Cover for the driven foot of a walking toy robot. Datum: the sole's rim and the foot's middle; y runs back; mm.

- Sole: 29.6 to each side, y −38 to 72.6. It meets the cover in 5.7 sockets at (±15, −21) and (±11, 62.5), 3 above the rim.
- The gearbox, x −18.2 to −6.6, must be held down at y −6, height 17.4, and y 43.4, height 15.4. So must a roller pin at y −24, its top 4 below the rim.
- Gearbox, ankle tube and a bar rise through x −18.2 to 18.4, y 1 to 40.5.
- Ankle axis: y 34, height 35. The shin, 42.4 wide, 43.4 over its raised panels, and hollow, 39 inside, rocks 9° each way. Its lower front corner is 41.6 ahead of the axis and 4.4 below. On the axis, discs 18.6 across stand out up to 27 from the foot's middle, on both sides. The leg's halves close round the foot from the sides.
- The works should be hidden. Push on the foot: 25 N.
- 200,000 a year.

The rocking shin sets the shape. At 9° its front corner sinks to 35 − 41.6 sin 9° − 4.4 cos 9° = 24.15 mm. The deck under it is therefore at 23.8, in a well 43.8 mm wide that leaves 0.7 mm at each side, and 0.2 mm beside the shin's panels.

Two joined openings in the deck let the gearbox, ankle tube and bar through. Thin screens along their front and one side, and a shroud behind, stand inside the hollow shin and hide the works while it is upright. They don't suffice when it rocks back: at 9° its front corner rises to 35 + 41.6 sin 9° − 4.4 cos 9° = 37.2 mm, 4.6 above the front screen and 9 above the foot's own top, so the works would show, and a child's finger could get in and be nipped as the shin comes down. The well therefore has a rim, 35 mm high in front and falling to 31 at y 20 and on to the ankle discs on both sides, which leaves a slit of some 2 mm under the raised corner.

The shin's front slopes back above that corner, so a gap opens behind the rim when the shin rocks forward. To keep it under 5 mm, too narrow for a finger, the rim is no higher and stands only 1 mm ahead of the corner's path. The leg's halves are closed with the shin rocked fully back, where its lower edge clears the rim by over 1 mm; upright, it would strike it.

It is a black ABS moulding with walls of nominally 1.8 mm, drawn straight up. Ribs from the roof end 0.1 mm above gearbox and roller pin, so closing the foot also holds both down without extra screws. Four bosses reach into the sole's sockets, which carry a push on the foot, and take screws from below.

The model, in build123d:

```python
"""Foot cover."""

import math
from functools import cache
from build123d import *

def polar(start, length, degrees):
    return start[0] + length * math.cos(math.radians(degrees)), start[1] + length * math.sin(math.radians(degrees))


def heading(a, b):
    return math.degrees(math.atan2(b[1] - a[1], b[0] - a[0]))


def both(points):
    """Places on the left and on the right."""
    return [(s * p[0], *p[1:]) for p in points for s in (1, -1)]


def oblong(x0, x1, y0, y1, r=0):
    return [(x0, y0, r), (x1, y0, r), (x1, y1, r), (x0, y1, r)]


WALL = 1.8
DRAFT = 2  # degrees on outer walls
PIN_DRAFT = 0.6  # on bosses, ribs and bores
SEAM_W, SEAM_DEPTH = 1, 0.35  # panel lines
BOSS_D = 5.5
PILOT_D = 2.1
PILOT_DEPTH = 8
HIP = (24.4, 166)
AXLE = (28, 14)  # close behind the centre of mass, so that the tyres bear more than half the weight
DRUM_Z = 245
MODULE = 0.5
PINION_TEETH = 10
WHEEL_TEETH = 36
CLUTCH_TEETH = 40
LAST_TEETH = {"foot": WHEEL_TEETH, "hip": CLUTCH_TEETH, "launcher": CLUTCH_TEETH}
LEVEL = 2.2
OUTPUT_W = 3.6
GEAR_PLAY = 0.3
PLATE = 1.5
CRANK_REACH = 20.5
CRANK_SLANT = 187
CRANK = polar(HIP, CRANK_REACH, CRANK_SLANT)


def train(name, output, *ways):
    """The axes of a gear train, from the motor to the output; ways lead from the output back to the motor."""
    axes = [output]
    for k, way in enumerate(ways):
        axes = [polar(axes[0], MODULE * (PINION_TEETH + (WHEEL_TEETH if k else LAST_TEETH[name])) / 2, way), *axes]
    return axes


TRAIN = {"foot": train("foot", AXLE, 180, 178, 176), "hip": train("hip", CRANK, 42, 99, 203, 92), "launcher": train("launcher", (0, DRUM_Z), -90, -145, -100, -10)}
CASE = {
    "foot": [(-16.5, 2.9, 3), (46.4, 2.9, 7), (46.4, 25.4, 1.5), (40.6, 25.4, 1), (39.5, 50.3, 4), (28.5, 50.3, 4), (14.5, 31.8, 2), (1.6, 31.8, 2), (-1, 27.4, 1), (-16.5, 27.4, 2)],
    "hip": [(-12, 143.6, 4), (23.4, 142.4, 1.5), (24.4, 155, 2), (30, 160, 4), (30, 172, 4), (22.4, 194, 7), (12, 195.4, 1), (12, 200.4, 3), (-12, 200.4, 3)],
    "launcher": [(12, 268.6, 3), (-12, 268.6, 3), (-12, 238, 1), (-21.4, 232.5, 5), (-23.4, 203, 7), (-3, 200.4, 2), (12, 201.5, 3)],
}
CASE_T = {name: 2 * (PLATE + GEAR_PLAY) + LEVEL * (len(axes) - 2) + OUTPUT_W for name, axes in TRAIN.items()}
FOOT_CASE_X = -6.6
ROLLER_D = 10
ROLLER_Y = -24
SOLE_Z = (1.3, 10)
FOOT_SKIRT = [(-34.4, 22.5, 6.6, 1, 1), (-31.5, 25, 6.6, 1, 1), (-16, 27.8, 5.6, 1, 1), (6, 28.7, 13, 1.2, 1.2), (11, 28.7, 17, 1.2, 1.2), (25, 28.7, 18.4, 1.2, 1.2), (32.4, 28.7, 15.6, 1.2, 1.2)]
FOOT_BODY = [(-31, 21.5, 7, 1.5, 1.5), (-28, 22.6, 24, 2, 2), (-16, 24.6, 27.6, 1.5, 1.5), (7, 25.6, 30.2, 1, 1), (21, 26.2, 24.6, 1, 1), (34, 26.8, 16, 1, 1), (46.6, 26.8, 23, 1, 1), (50, 26.4, 22, 1, 1)]
FOOT_HEEL = [(43.6, 28.6, 21, 3, 9), (57.4, 27.8, 30.6, 5, 16), (61.4, 24.8, 32.4, 5, 14), (69, 18.6, 20, 2, 6), (71.6, 16.4, 6, 1.5, 2)]
FOOT_SHROUD = [(42, 16.6, 41, 2, 2), (52, 16.6, 41.6, 2, 2), (60, 17, 27, 2, 2)]
WELL_RIM = [(-12.3, 24.1, 34.2, 0.5, 0.5), (-11.3, 25.1, 35, 0.5, 0.5), (26, 25.1, 30.2, 0.5, 0.5)]  # keeps fingers out from under the rocking shin; ends short of the ankle discs
FOOT_DECK, SHIN_WELL, FOOT_OPENINGS = 23.8, oblong(-21.9, 21.9, -8.6, 47, 2), [oblong(-19.4, 17.1, 0.4, 41.4, 1.5), oblong(15, 19.2, 29.8, 38.2)]
ANKLE_SCREENS = [(oblong(-18.6, 18.6, -1.7, 0.1), 32.6), (oblong(17.3, 19.1, -1, 29.6), 30.4), (oblong(17.3, 19.1, 38.4, 47.6), 30.4)]  # outline, height
FOOT_SCREWS, FOOT_JOINT = both([(15, -21), (11, 62.5)]), 13


def tan(degrees):
    return math.tan(math.radians(degrees))


def pair(*solids):
    """Each solid and its mirror image."""
    return [s for solid in solids for s in (solid, solid.mirror(Plane.YZ))]


def spans(lengths, rounds, closed):
    """Straights and rounded corners of a chain of points, each as the (leg, share of it) of its two or three poles."""
    shares = []
    for k, length in enumerate(lengths):
        a, b = rounds[k] / length, rounds[(k + 1) % len(rounds)] / length
        shares.append((a / (a + b), a / (a + b)) if a + b > 0.85 else (a, 1 - b))
    out = []
    for k, (a, b) in enumerate(shares):
        if rounds[k] and (closed or k):
            out.append([((k - 1) % len(shares), shares[k - 1][1]), (k, 0), (k, a)])
        if b > a:
            out.append([(k, a), (k, b)])
    return out


def skin(net, along, across, closed):
    """A solid lofted through the sections of net, with the corners rounded that along and across name. Sections that aren't closed stand on a flat floor."""
    def spot(row, column):
        (i, s), (j, t) = row, column
        k = (j + 1) % len(net[0])
        return (net[i][j] * (1 - t) + net[i][k] * t) * (1 - s) + (net[i + 1][j] * (1 - t) + net[i + 1][k] * t) * s

    def curve(poles):
        return Edge.make_line(*poles) if len(poles) == 2 else Edge.make_bezier(*poles)

    def patch(poles):
        if len(poles) == len(poles[0]) == 2:
            (a, b), (d, c) = poles
            if abs((b - a).cross(d - a).normalized().dot(c - a)) < 1e-9:
                return Face(Wire.make_polygon([a, b, c, d]))
        return Face.make_bezier_surface(poles)

    faces = [patch([[spot(r, c) for c in columns] for r in rows]) for rows in along for columns in across]
    ends = [[curve([spot(r, c) for c in columns]) for columns in across] for r in (along[0][0], along[-1][-1])]
    if not closed:
        sills = [Edge.make_line(net[k][0], net[k][-1]) for k in (0, -1)]
        rims = [curve([spot(r, c) for r in rows]) for c in (across[0][0], across[-1][-1]) for rows in along]
        ends = [ends[0] + sills[:1], ends[1] + sills[1:], rims + sills]
    return Solid(Shell(faces + [Face(Wire(edges)) for edges in ends]))


def inset(outline, by):
    """The outline with each side moved inward."""
    points = [Vector(p[0], p[1]) for p in outline]
    turn = math.copysign(1, sum(a.cross(b).Z for a, b in zip(points, points[1:] + points[:1])))
    normals = [Vector(0, 0, turn).cross(b - a).normalized() for a, b in zip(points, points[1:] + points[:1])]
    moved = [p + (normals[k - 1] + normals[k]) * (by / (1 + normals[k - 1].dot(normals[k]))) for k, p in enumerate(points)]
    return [(m.X, m.Y, *p[2:]) for m, p in zip(moved, outline)]


def stack(outline, levels, along, offset=0):
    """An outline of (x, y, corner's round) lofted through levels of (z, inset)."""
    net = [[Vector(p[0], p[1], z) for p in inset(outline, by)] for z, by in levels]
    base = inset(outline, offset)
    sides = [math.dist(a[:2], b[:2]) for a, b in zip(base, base[1:] + base[:1])]
    return skin(net, along, spans(sides, [p[2] if len(p) > 2 else 0 for p in outline], True), True)


def pad(outline, z0, z1, draft=DRAFT, true_at=None):
    """An outline extruded from z0 to z1, narrowing that way; it has its true size at z0 or at true_at."""
    start = 0 if true_at is None else -abs(true_at - z0) * tan(draft)
    return stack(outline, [(z0, start), (z1, start + abs(z1 - z0) * tan(draft))], [[(0, 0), (0, 1)]])


def mound(outline, top, edge, grow=0):
    """An outline raised from the parting to top, with its upper edge rounded (a size, or width and height). grow offsets it; a room reaches 1 under the parting."""
    wide, high = (max(e + grow, 0.3) for e in (edge if isinstance(edge, tuple) else (edge, edge)))
    floor, top = -(grow < 0), top + grow
    outline = [(p[0], p[1], max(p[2] + grow * 0.6, 0.3) if len(p) > 2 and p[2] else 0) for p in outline]
    levels = [(z, z * tan(DRAFT) - grow + more) for z, more in ((floor, 0), (top - high, 0), (top, 0), (top, wide))]
    return stack(outline, levels, [[(0, 0), (0, 1)], [(1, 0), (2, 0), (2, 1)]], -grow)


def hull(rows, grow=0, soft=99, round_=99, end=0):
    """A half body along y through rows (y, x0, x1, top, bevel's width, its height[, the same for the x1 side]).
    soft rounds it from row to row, round_ across, and end the edge of its last face. grow offsets it; a room reaches 1 under the parting."""
    middle, half = (rows[0][0] + rows[-1][0]) / 2, (rows[-1][0] - rows[0][0]) / 2
    net = []
    for y, x0, x1, top, *bevels in rows:
        (w0, h0), (w1, h1) = ([v * max(1, -1.15 * grow / math.hypot(*bevel)) for v in bevel] for bevel in (bevels[:2], bevels[-2:]))
        lean = min(tan(DRAFT + 0.5), (x1 - x0 - w0 - w1) / top / 3)
        section = [(x0, 0), (x0 + lean * (top - h0), top - h0), (x0 + lean * top + w0, top), (x1 - lean * top - w1, top), (x1 - lean * (top - h1), top - h1), (x1, 0)]
        net.append([Vector(x, y - (y - middle) / half * z * min(tan(DRAFT), half / top / 2 if half < 1 else 1), z) for x, z in section])
    if grow:
        net = offset_net(net, grow)
    rounds = [0, *(soft if isinstance(soft, tuple) else [soft] * (len(rows) - 2)), 0]
    legs = [math.hypot(b[0] - a[0], max(abs(b[1] - a[1]), abs(b[2] - a[2]))) for a, b in zip(rows, rows[1:])]
    sides = [sum((s[j + 1] - s[j]).length for s in net) / len(net) for j in range(5)]
    if end:
        sill, wide, high = (net[-1][0] + net[-1][-1]) / 2, net[-1][-1].X - net[-1][0].X, max(p.Z for p in net[-1]) - net[-1][0].Z
        net.append([sill + Vector(p.X * (1 - 2 * end / wide), p.Y * (1 - end / high), p.Z * (1 - end / high)) for p in (p - sill for p in net[-1])])
        legs, rounds = [*legs, end], [*rounds[:-1], end, 0]
    corners = [r and max(r + grow * 0.4, 0.3) for r in (round_ if isinstance(round_, tuple) else [round_] * 4)]
    return skin(net, spans(legs, rounds, False), spans(sides, [0, *corners, 0], False), False)


def offset_net(net, grow):
    """The net moved off its own faces by grow, with ends and floor kept flat."""
    out, last = [], len(net) - 1
    for i, section in enumerate(net):
        out.append([])
        for j, p in enumerate(section):
            ups = [(net[i + s][j] - p) * s for s in (-1, 1) if 0 <= i + s <= last]
            overs = [(section[j + s] - p) * s for s in (-1, 1) if 0 <= j + s < len(section)]
            faces = [(a.cross(b).normalized(), grow, 1) for a in overs for b in ups]
            if i in (0, last):
                faces.append(((section[-1] - section[0]).cross(section[2] - section[0]).normalized() * (-1 if i else 1), grow, 1e4))
            if j in (0, len(section) - 1):
                faces.append((Vector(0, 0, -1), 1 if grow < 0 else 0, 1e4))
            a, b, c = (sum((n * (n.dot(e) * w) for n, _, w in faces), e * 0.03) for e in (Vector(1, 0, 0), Vector(0, 1, 0), Vector(0, 0, 1)))
            r = sum((n * (g * w) for n, g, w in faces), Vector())
            move = Vector(r.dot(b.cross(c)), r.dot(c.cross(a)), r.dot(a.cross(b))) / a.dot(b.cross(c))
            if j in (0, len(section) - 1):
                move = Vector(move.X, move.Y, -(grow < 0))
            if i in (0, last):
                n = faces[len(ups) * len(overs)][0]
                move += Vector(0, (grow - n.dot(move)) / n.Y, 0)
            out[-1].append(p + move)
    return out


def centred(rows, side=0):
    """Rows (y, half width, top, bevel's width, its height) of a symmetric body; top and bevels may be given for (front, back). Without bevels the section is an ellipse."""
    rows = [[v[side] if isinstance(v, tuple) else v for v in row] for row in rows]
    return [(y, -w, w, top, *(bevel or (0.55 * w, 0.58 * top))) for y, w, top, *bevel in rows]


def turned(profile, at=(0, 0)):
    """A profile of (radius, z) revolved about the upright through at."""
    return Solid.revolve(Face(Wire.make_polygon([(r, 0, z) for r, z in profile])), 360, Axis.Z).rotate(Axis.Z, 17).translate((at[0], at[1], 0))


def peg(at, d, z0, z1, draft=PIN_DRAFT):
    """A round boss or hole of diameter d at z0 that narrows toward z1; a negative draft widens it."""
    return turned([(0, z0), (d / 2, z0), (d / 2 - abs(z1 - z0) * tan(draft), z1), (0, z1)], at)


def height(form, x, y):
    """How high the form stands at that place."""
    return max((p.Z for p, _ in form.find_intersection_points(Axis((x, y, -2), (0, 0, 1)))), default=0)


def stencil(form, outline, way=1):
    """A drafted prism of the outline that reaches through the form's surface; way -1 narrows it downward."""
    heights = [height(form, p[0], p[1]) for p in [*outline, [sum(p[k] for p in outline) / len(outline) for k in (0, 1)]]]
    low, high = max(min(heights) - 2.4, -0.7 * (way < 0)), max(heights) + 3.3
    return pad(outline, *(low, high)[::way], 1.2, sum(heights) / len(heights))


def raised(form, rise, *outlines):
    """Panels that follow the surface of form(grow) and stand proud of it."""
    plain, proud = form(0), form(rise)
    return [s for outline in outlines for s in (proud & stencil(plain, outline)).solids()]


def band(path, wide, round_):
    """The outline of a strip along a path, with its corners rounded."""
    ways = [heading(a, b) for a, b in zip(path, path[1:])]
    turns = list(zip(path, ways[:1] + ways, ways + ways[-1:]))
    left, right = ([(*polar(at, wide / 2 / math.cos(math.radians(b - a) / 2), (a + b) / 2 + side), round_) for at, a, b in turns] for side in (90, -90))
    return left + right[::-1]


def seams(forms, *paths):
    """Panel lines along paths, which follow the surface of the forms."""
    plain, floors, grooves = [form(0) for form in forms], [form(-SEAM_DEPTH) for form in forms], []
    for path in paths:
        heights = [max(height(form, a[0] + (b[0] - a[0]) * k / 6, a[1] + (b[1] - a[1]) * k / 6) for form in plain) for a, b in zip(path, path[1:]) for k in range(7)]
        low, high = max(min(heights) - 2, -0.7), max(heights) + 1.5
        grooves += (pad(band(path, SEAM_W, 0), high, low, PIN_DRAFT, (low + high) / 2) - floors).solids()
    return grooves


def bead(form, a, b, d, rise):
    """A half-round pipe that lies on the form from a to b."""
    za, zb = height(form, *a) + rise, height(form, *b) + rise
    floor, length = max(min(za, zb) - rise - d - 1, 0), math.dist(a, b)
    section = [(-0.56 * d, None), (-0.5 * d, -0.3 * d), (-0.2 * d, 0), (0.2 * d, 0), (0.5 * d, -0.3 * d), (0.56 * d, None)]
    net = [[Vector(x, y + way * (0 if dz is None else z + dz - floor) * tan(DRAFT), floor if dz is None else z + dz) for x, dz in section] for y, z, way in ((0, za, 1), (length, zb, -1))]
    pipe = skin(net, [[(0, 0), (0, 1)]], spans([2 * d, *[0.4 * d] * 3, 2 * d], [0, *[0.2 * d] * 4, 0], False), False)
    return pipe.rotate(Axis.Z, heading(a, b) - 90).translate((*a, 0))


def dimple(form, at, d, depth=0.5):
    z = height(form, *at) - depth
    return peg(at, d, z, z + 4, -4)


def boss(at, z, roof=70):
    """A screw's boss that hangs from the shell down to z."""
    return peg(at, BOSS_D, z, roof, -PIN_DRAFT)


def pilot(at, z, depth=PILOT_DEPTH, d=PILOT_D):
    r = d / 2
    return turned([(0, z - 0.1), (r + 0.35, z - 0.1), (r, z + 0.3), (r - (depth - 0.3) * tan(PIN_DRAFT), z + depth), (0, z + depth)], at)


def deep_pilot(forms, at, z):
    """A pilot hole that cores its boss as far as the shell's wall."""
    return pilot(at, z, min(max(height(form, *at) for form in forms(0)) - z - WALL - 0.6, 21))


def merged(solids):
    return solids[0].fuse(*solids[1:]) if len(solids) > 1 else solids[0]


def within(forms, *solids):
    """Bosses and ribs, trimmed so that they end in the middle of the shell's wall."""
    return merged(list(solids)) & merged([*forms(-WALL / 2), Solid.make_box(600, 800, 80, Plane((-300, -400, -80.4)))])


@cache
def foot_body(grow=0):
    return hull(centred(FOOT_BODY), grow, (1.5, 4, 8, 6, 6, 0), 0)


def foot_skirt(grow=0):
    return hull(centred(FOOT_SKIRT), grow, 2, 0)


def foot_forms(grow=0):
    deck = mound(oblong(-23.4, 23.4, 4, 56, 1), FOOT_DECK + 0.5, 0.6, grow)
    return [foot_body(grow), foot_skirt(grow), hull(centred(FOOT_HEEL), grow, 0, 0), hull(centred(FOOT_SHROUD), grow, 1.5, 1), deck]


def shin_well(grow=0):
    return pad(inset(SHIN_WELL, -grow), FOOT_DECK - grow, 60, -1)


x0, x1 = FOOT_CASE_X - CASE_T["foot"] + 2, FOOT_CASE_X - 2
with BuildPart() as cover:
    add(foot_forms())
    add(hull(centred(WELL_RIM), 0, 0, 0))  # the shin's well is cut out of it below
    add(raised(foot_body, 1, oblong(-9.4, 9.4, -26.4, -19.4, 0.6), oblong(-9.4, 9.4, -18, -11, 0.6)))
    add([bead(foot_body(1), (-7.4, y), (7.4, y), 1.3, 0.6) for y in (-24.6, -22.9, -21.2, -16.2, -14.5, -12.8)])  # treads
    add(hull([(-31.6, -10.4, 10.4, 8, 0.6, 0.6), (-28.8, -10, 10, 23.4, 0.6, 0.6), (-26, -10, 10, 23.4, 0.6, 0.6)], 0, 0, 0))  # toe cap
    add([dimple(foot_body(), at, 3, 0.4) for at in both([(15.4, -23)])], mode=Mode.SUBTRACT)
    add(pair(*seams([foot_body, foot_skirt], [(10.4, -17.6), (29, -17.6)])), mode=Mode.SUBTRACT)
    add([merged(foot_forms(-WALL)) - shin_well(WALL), shin_well(), *[pad(outline, 19, FOOT_DECK + 0.2, -1, FOOT_DECK) for outline in FOOT_OPENINGS]], mode=Mode.SUBTRACT)
    add([pad(outline, FOOT_DECK - 0.5, top, 1.2) for outline, top in ANKLE_SCREENS])
    on_case = [pad(oblong(x0, x1, y - 0.65, y + 0.65), z + 0.1 - SOLE_Z[1], top, -PIN_DRAFT) for y, z, top in ((-6, CASE["foot"][-1][1], FOOT_DECK - 0.9), (43.4, CASE["foot"][2][1], FOOT_DECK - 0.9))]
    on_pin = pair(pad(oblong(7, 9.2, ROLLER_Y - 4, ROLLER_Y + 4), 32, ROLLER_D / 2 + 1.1 - SOLE_Z[1], PIN_DRAFT))
    add(within(foot_forms, *on_case, *on_pin, *[boss(at, FOOT_JOINT - SOLE_Z[1]) for at in FOOT_SCREWS]))
    add([deep_pilot(foot_forms, at, FOOT_JOINT - SOLE_Z[1]) for at in FOOT_SCREWS], mode=Mode.SUBTRACT)

result = cover.part
```
